To keep a pair of preloaded bearings tight on a ball screw, a nut on the screw's M12 × 1 thread must press squarely on a spacer collar, 16.5 mm outside, and stay put through 535 N of thrust, 3,000 rpm and constant reversals. It has 9 mm of length between that collar and a shaft coupling, goes on through a 30 mm hole, and can be turned and locked only from above, through a pocket 40 mm long. The lock must not bruise the thread, as the bearings may be changed; dry indoor use, 1,500 a year.

The nut is 8 mm long, which leaves 1 mm to the coupling, and 22 mm across, so it passes the 30 mm hole. Thread and pressing face are turned in one chucking: a face out of square would bend the screw's journal and spoil the preload. C45 steel carries the fine thread, and is blackened.

Four flats, 19 mm across, run over 4.5 mm of the length for a thin spanner. The rest stays round, so the pressing face keeps its full ring.

Reversals would loosen a plain nut. An M3 hole runs inward through one corner between the flats, where the wall is 5 mm thick. That holds a 3 mm set screw on a 2 mm brass pad, with nothing standing out. The soft pad grips the thread without marking it, and a key reaches the screw from above when that corner is turned up.

CAD program (CadQuery, mm):

```python
"""Locknut. M12 x 1, with spanner flats and an M3 set screw in one corner."""

import cadquery as cq

LEAD_IN = 0.5
FIXED_BEARING = (12, 28, 8)
LOCKNUT_D = 22
LOCKNUT_L = 8
LOCKNUT_FLATS = 19
LOCKNUT_FLATS_L = 4.5


nut = cq.Workplane("XY").circle(LOCKNUT_D / 2).extrude(LOCKNUT_L).edges("%CIRCLE").chamfer(LEAD_IN)

flats = (
    cq.Workplane("XY")
    .transformed(rotate=(0, 0, 45))
    .circle(LOCKNUT_D)
    .rect(LOCKNUT_FLATS, LOCKNUT_FLATS)
    .extrude(LOCKNUT_FLATS_L)
)
bore = cq.Workplane("XY").circle(FIXED_BEARING[0] / 2).extrude(LOCKNUT_L)
set_screw = cq.Workplane("YZ", origin=(0, 0, LOCKNUT_L / 2)).circle(3 / 2).extrude(-LOCKNUT_D)

result = nut.cut(flats).cut(bore).cut(set_screw)
```
